At the far end of a belt axis this plate holds the return idler on the rail's rear face and stops the carriage. Take x outward from the rail's end and heights from the rail's upper side slot. The idler's M5 axle stands at x = 20, 1.5 mm below the slot, and must shift 4 mm each way for tension. Its slider has a tongue 3.7 mm wide and 2.5 mm deep, from x = 10 to 26 at height 7.5. M5 screws enter the slot at x = −10.5 and −25.5; 4 mm dowels enter the rail at x = −8 and −30, 10 mm below the slot. The carriage must stop at x = −39, striking 12.5 to 15.5 mm above the slot. A cover leaves 20.5 mm free above and below, out to x = 37; its two keys, 6 mm wide at x = 26, reach in to 17 mm above and below. The belt pulls the axle towards the rail with up to 204 N, 10 mm in front of the rail's rear face. Indoors, 200 a year.

Axle, rail screws, dowels and stop all share one flat face, so I laser-cut a flat plate from 3 mm 6061-T6, 74 x 38 mm, and anodise it black. Its edge at x = −39 is the stop.

The axle moves in a slot 13.5 x 5.5 mm, which gives 4 mm each way. Above it a guide slot, 25 x 4 mm, takes the tongue with 0.3 mm of play and holds the slider within about 1°.

One slot 35 mm long takes both rail screws, which only clamp. The dowels set the position, pressed into reamed 3.97 mm holes. Two more 5.5 mm holes stand above the slot.

The belt pulls 11.5 mm in front of the plate's middle: 204 × 11.5 = 2350 N mm. Through the screw slot and one round hole 27 mm of height remains, so the stress there is about 2350 / 40.5 = 58 MPa. Notches 7 mm wide and 2.5 mm deep give the cover's keys 0.5 mm of play.

CAD program (CadQuery, mm):

```python
"""Idler plate. The origin is 20 mm out from the rail's end, level with its upper side slot; x points outward, y up, and the face z = 3 lies on the rail."""

from math import pi
import cadquery as cq

RAIL_LENGTH = 500
RAIL_H = 80
CELL = 20
SLOT_Z = [CELL / 2 + CELL * k for k in range(RAIL_H // CELL)]
AXIS_Z = SLOT_Z[-1]  # the rail's upper side slot
M5_CLEAR = 5.5
LEAD_IN = 0.3
END_PLATE_T, END_PLATE_R = 3, 3
IDLER_PLATE_H, IDLER_PLATE_LAP, IDLER_PLATE_TAIL = 38, 39, 15
IDLER_HOLES_X = RAIL_LENGTH - 23
IDLER_X, IDLER_SLOT_X, IDLER_SLOT_L = RAIL_LENGTH + 20, RAIL_LENGTH - 18, 35
DOWEL_D = 4
DOWEL_SEAT = DOWEL_D - 0.03
DOWEL_Z, DOWELS_FROM_END = AXIS_Z - CELL / 2, (8, 30)
DOWELS_X = [*DOWELS_FROM_END, *[RAIL_LENGTH - x for x in DOWELS_FROM_END]]
IDLER_DOWELS = [(x - IDLER_X, DOWEL_Z - AXIS_Z) for x in DOWELS_X[2:]]
KEY_W, NOTCH_DEPTH, KEY_PLAY = 6, 2.5, 0.5  # each cover is keyed into two notches of its plate
IDLER_KEY_X = 26
BELT_PITCH = 3
PITCH_LINE = 0.38
TOOTH_H = 1.14
TEETH = 20
PITCH_D = TEETH * BELT_PITCH / pi
PULLEY_D = PITCH_D - 2 * PITCH_LINE
IDLER_D = 19
IDLER_DROP = IDLER_D / 2 + TOOTH_H - PULLEY_D / 2  # keeps the upper run level
IDLER_TAKE_UP = 4  # each way
SLIDER_L = 16
SLIDER_X = -2
JACK_UP = 9
GUIDE_W = 4
GUIDE_R = 0.5


def idler_plate_blank():
    """The idler's screw moves in the short slot, and the slider's tongue in the guide above it."""
    length = IDLER_X + IDLER_PLATE_TAIL - RAIL_LENGTH + IDLER_PLATE_LAP
    holes_x = IDLER_HOLES_X - IDLER_X
    key_x = RAIL_LENGTH + IDLER_KEY_X - IDLER_X
    guide = (
        cq.Workplane("XY")
        .box(SLIDER_L + 2 * IDLER_TAKE_UP + 2 * GUIDE_R, GUIDE_W, END_PLATE_T, centered=(True, True, False))
        .edges("|Z")
        .fillet(GUIDE_R)
        .translate((SLIDER_X, JACK_UP - IDLER_DROP, 0))
    )
    return (
        cq.Workplane("XY")
        .box(length, IDLER_PLATE_H, END_PLATE_T, centered=(True, True, False))
        .translate((IDLER_PLATE_TAIL - length / 2, 0, 0))
        .edges("|Z")
        .fillet(END_PLATE_R)
        .cut(guide)
        .faces(">Z")
        .workplane(origin=(0, 0, END_PLATE_T))
        .pushPoints([(0, -IDLER_DROP)])
        .slot2D(2 * IDLER_TAKE_UP + M5_CLEAR, M5_CLEAR)
        .cutThruAll()
        .pushPoints([(holes_x - CELL / 2, CELL / 2), (holes_x + CELL / 2, CELL / 2)])
        .circle(M5_CLEAR / 2)
        .cutThruAll()
        .pushPoints([(IDLER_SLOT_X - IDLER_X, 0)])
        .slot2D(IDLER_SLOT_L, M5_CLEAR)
        .cutThruAll()
        .pushPoints([(key_x, -IDLER_PLATE_H / 2), (key_x, IDLER_PLATE_H / 2)])
        .rect(KEY_W + 2 * KEY_PLAY, 2 * NOTCH_DEPTH)
        .cutThruAll()
    )


result = (
    idler_plate_blank()
    .faces(">Z")
    .workplane(origin=(0, 0, END_PLATE_T))
    .pushPoints(IDLER_DOWELS)
    .cskHole(DOWEL_SEAT, DOWEL_SEAT + 2 * LEAD_IN, 90)
)
```
